- The cart frame has four lengthwise rails, two at the bottom and two at the top. One design should do for all.
- Each is welded between two 50 mm square posts whose facing sides stand 500 mm apart.
- Datum: middle of the rail, on its axis. On its upper face it carries either the electrics tray or the worktop, held by M6 screws 125 mm to each side.
- A cover panel on the outer face has one M6 screw at mid-length, 12 mm below the axis.
- The screws go into flush nuts for 9 mm holes, since nobody can reach inside.
- Worst load: a person leaning on the worktop, 500 N at mid-span.
- 80 a year.

A 500 N load in the middle of a 500 mm span gives 62.5 N m if the ends are taken as free to turn. Box tube 50 x 50 x 2.5 mm in mild steel sees about 9 MPa from that, so a lighter section would also carry it. The full 50 mm matches the posts, which gives flush outer faces for the panels. The top and bottom walls butt square against the post. The side walls meet its 5 mm corner radius, which leaves a groove 0.7 mm wide at the inside of the wall and 5 mm at the outside; it is filled with weld, and ground flush where the panel lies.

The tube is sawn to 500 mm and drilled through one wall only: two 9 mm holes on top, 125 mm either side of the middle, and one in the outer face, 12 mm below the axis. Top and bottom rails are then identical, and a rail for the opposite side is only turned round. With both ends welded shut, the three holes also vent the tube during welding. Powder coating follows once the frame is complete.

The part in build123d (millimetres):

```python
"""Long rail."""

from functools import cache
from build123d import *

RIVET_NUT_D = 9
CART_W = 600
BOX, BOX_WALL, BOX_R = 50, 2.5, 5
LONG_RAIL_L = CART_W - 2 * BOX
PANEL_DROP = 12  # panel screws lie under the middle of the rails
DECK_SCREW_X = 125
HIGH = (Align.CENTER, Align.CENTER, Align.MAX)


def facing(at, way):
    """A place on a face whose normal is way."""
    return Location(Plane(origin=at, z_dir=way))


def on_top(points, z):
    return [Pos(x, y, z) for x, y in points]


def drill(places, d, depth):
    with Locations(*places):
        Cylinder(d / 2, depth, align=HIGH, mode=Mode.SUBTRACT)


def box_section(plane):
    with BuildSketch(plane) as sketch:
        RectangleRounded(BOX, BOX, BOX_R)
        RectangleRounded(BOX - 2 * BOX_WALL, BOX - 2 * BOX_WALL, BOX_R - BOX_WALL, mode=Mode.SUBTRACT)
    return sketch.sketch


LONG_RAIL_HOLES = [facing((0, -BOX / 2, -PANEL_DROP), (0, -1, 0)), *on_top([(-DECK_SCREW_X, 0), (DECK_SCREW_X, 0)], BOX / 2)]


@cache
def make_long_rail():
    with BuildPart() as rail:
        extrude(box_section(Plane.YZ), LONG_RAIL_L / 2, both=True)
        drill(LONG_RAIL_HOLES, RIVET_NUT_D, 2 * BOX_WALL)
    return rail.part


result = make_long_rail()
```
